Two adjustable end stops limit a valve actuator's quarter turn. This plate carries them, on top of the gearbox. Positions are in mm from the output axis.

- Room: a well whose floor has its corners at (31.5, ±42), (20, ±50), (-33.5, ±50), (-44.5, ±29).
- The floor has a 38 diameter collar on the axis, two 7 mm pegs at (23, ±38) and M3 threads at radius 24, at 60°, 180° and 300°.
- A moving arm passes 4 above the floor.
- Each stop covers radius 28 to 42.5 and 26° of arc. Its M4 screw, at radius 34.5, goes into a 7 mm square nut under the plate. The nut slides in a curved channel in the floor, 8.4 wide and 3 deep.
- Stops must set anywhere from 78° to 130.5° on either side, in steps of 5° or finer, and hold 1.9 kN sideways without slipping.
- Splashed with water. 10,000 a year.

Holding 1.9 kN by friction under an M4 screw is uncertain, so the plate has teeth. Each side has 31 radial V grooves, 2.5° apart, 0.9 mm deep with a 60° angle. At the inner radius of 27.5 mm the pitch is 1.2 mm and a groove is 1.04 mm wide, so a narrow land still separates them. A 2° step would make them run together.

S355 gives the grooves strength. The outline and holes are stamped from 2 mm sheet, then the grooves are milled and the plate is zinc-coated against the water. The smallest hole, 3.4 mm, is wider than the sheet is thick, which suits a punch.

Two curved slots, 4.4 mm wide, let the stop screws travel the whole range, while the square nuts bear on both edges below. The pegs, in 7.2 mm holes, take the sideways load, and three M3 screws hold the plate down. The top lies 2 mm under the arm.

The model, in CadQuery:

```python
"""Scale plate."""

from math import cos, radians, sin, tan
import cadquery as cq


def polar(r, angle, about=(0, 0)):
    return about[0] + r * cos(radians(angle)), about[1] + r * sin(radians(angle))


def paired(*points):
    """The points and their mirror images across the x axis."""
    return [*points, *((x, -y) for x, y in reversed(points))]


WELL_X, WELL_Y = (-44.5, 31.5), 50
WELL = paired((WELL_X[1], 42), (20, WELL_Y), (-33.5, WELL_Y), (WELL_X[0], 29))
WELL_R = 3
SCALE_T = 2
PEGS = paired((23, 38))
PEG_HOLE = 7.2
SCALE_HOLE = 39
SCALE_GAP = 0.4
SCALE_SCREWS, SCALE_SCREW_HOLE = [polar(24, a) for a in (60, 180, 300)], 3.4  # under the stop arm
STOP_FACE = 115
STOP_SPAN = 26
STOP_AT, STOP_ANGLE, STOP_HOLE, STOP_RANGE = 34.5, STOP_FACE + STOP_SPAN / 2, 4.4, (-50, 2.5)  # each stop can be set 50 degrees in and one tooth out
TOOTH_STEP, TOOTH_R, TOOTH_T, TOOTH_ANGLE = 2.5, (27.5, 43), 0.9, 60  # V grooves in the scale plate
STOP_TEETH = 10
TOOTH_ANGLES = [STOP_ANGLE + STOP_RANGE[0] + TOOTH_STEP * (k - (STOP_TEETH - 1) / 2) for k in range(STOP_TEETH + round((STOP_RANGE[1] - STOP_RANGE[0]) / TOOTH_STEP))]


def stop_track(side, width):
    """The arc along which an end stop is set."""
    low, high = STOP_ANGLE + STOP_RANGE[0], STOP_ANGLE + STOP_RANGE[1]
    middle = (low + high) / 2
    inner, outer = STOP_AT - width / 2, STOP_AT + width / 2
    return (
        cq.Workplane("XY")
        .moveTo(*polar(outer, side * low))
        .threePointArc(polar(outer, side * middle), polar(outer, side * high))
        .threePointArc(polar(width / 2, side * (high + 90), polar(STOP_AT, side * high)), polar(inner, side * high))
        .threePointArc(polar(inner, side * middle), polar(inner, side * low))
        .threePointArc(polar(width / 2, side * (low - 90), polar(STOP_AT, side * low)), polar(outer, side * low))
        .close()
        .extrude(SCALE_T)
    )


def vee(depth):
    """A radial V along x, its point below z = 0, with round ends."""
    half = depth * tan(radians(TOOTH_ANGLE / 2))
    body = (
        cq.Workplane("YZ", origin=(TOOTH_R[0], 0, 0))
        .polyline([(-half, 0), (0, -depth), (half, 0)])
        .close()
        .extrude(TOOTH_R[1] - TOOTH_R[0])
    )
    for r, edge in zip(TOOTH_R, (half, -half)):
        end = (
            cq.Workplane("YZ", origin=(r, 0, 0))
            .polyline([(0, -depth), (edge, 0), (0, 0)])
            .close()
            .revolve(180, (0, 0), (0, 1))
        )
        body = body.union(end)
    return body


plate = (
    cq.Workplane("XY")
    .polyline(WELL)
    .close()
    .offset2D(-SCALE_GAP)
    .extrude(SCALE_T)
    .edges("|Z")
    .fillet(WELL_R - SCALE_GAP)
    .faces(">Z")
    .workplane(origin=(0, 0, SCALE_T))
    .hole(SCALE_HOLE)
    .pushPoints(PEGS)
    .hole(PEG_HOLE)
    .pushPoints(SCALE_SCREWS)
    .hole(SCALE_SCREW_HOLE)
    .cut(stop_track(1, STOP_HOLE))
    .cut(stop_track(-1, STOP_HOLE))
)

groove = vee(TOOTH_T).solids().val()
grooves = cq.Compound.makeCompound(
    [groove.moved(cq.Location((0, 0, SCALE_T), (0, 0, 1), side * a)) for a in TOOTH_ANGLES for side in (1, -1)]
)

result = plate.cut(cq.Workplane(obj=grooves))
```
